The rear of a freeze dryer's vacuum chamber needs a closure that is welded edge to edge to a stainless 304 shell of 500 mm bore and 2 mm wall. Full vacuum inside puts 0.101 MPa on its outer side in every batch, and it must have a factor of at least 2.5 against collapse, at down to -50 °C and with wet, mildly acidic vapour inside. Behind the shell's edge there are 78 mm to a flat insulating pad, and 150 are needed a year.

A flat end, even if held rigidly at its edge, needs √(0.75 × 0.101 × 250² / 150) = 5.6 mm of plate. A dished one works at the shell's own 2 mm, which also makes an even butt weld. It is stainless 304, spun over a former and trimmed, since 150 a year do not pay for a press tool.

A half-ellipse would be 125 mm deep and does not fit. A crown of 615 mm inside radius, with a 25 mm knuckle and an 8 mm straight skirt, is 76 mm deep outside. The skirt keeps the weld off the knuckle.

The crown collapses at about 0.25 × 193,000 × (2/615)² = 0.51 MPa, a factor of 5. Its middle is flat over 128 mm. Even with a freely turning edge, that flat holds 6 × 210 / 64² = 0.31 MPa, a factor of 3.0, so it is the weakest place and still passes.

The part in FreeCAD (millimetres):

```python
"""Dished end."""

from math import asin, cos, pi, sin

import FreeCAD as App
import Part
from FreeCAD import Vector

BORE_R = 250
WALL = 2
CROWN_R, KNUCKLE_R, END_SKIRT, END_FLAT = 615, 25, 8, 64


def dish(offset):
    """The dished end's solid form, at an offset from its inside."""
    knuckle, crown = BORE_R - KNUCKLE_R, CROWN_R - KNUCKLE_R
    centre = END_SKIRT - (crown**2 - knuckle**2) ** 0.5
    blend, flat = asin(knuckle / crown), asin(END_FLAT / CROWN_R)
    knuckle_r, crown_r = KNUCKLE_R + offset, CROWN_R + offset

    def on_crown(angle):
        return Vector(crown_r * sin(angle), 0, centre + crown_r * cos(angle))

    knuckle_mid = (blend + pi / 2) / 2
    base = Vector(0, 0, 0)
    rim = Vector(BORE_R + offset, 0, 0)
    skirt_top = Vector(BORE_R + offset, 0, END_SKIRT)
    on_knuckle = Vector(
        knuckle + knuckle_r * sin(knuckle_mid), 0, END_SKIRT + knuckle_r * cos(knuckle_mid)
    )
    top = Vector(0, 0, on_crown(flat).z)
    profile = [
        Part.LineSegment(base, rim),
        Part.LineSegment(rim, skirt_top),
        Part.Arc(skirt_top, on_knuckle, on_crown(blend)),
        Part.Arc(on_crown(blend), on_crown((blend + flat) / 2), on_crown(flat)),
        Part.LineSegment(on_crown(flat), top),
        Part.LineSegment(top, base),
    ]
    face = Part.Face(Part.Wire([curve.toShape() for curve in profile]))
    return face.revolve(Vector(0, 0, 0), Vector(0, 0, 1), 360)


result = dish(WALL).cut(dish(0))
Part.show(result)
```
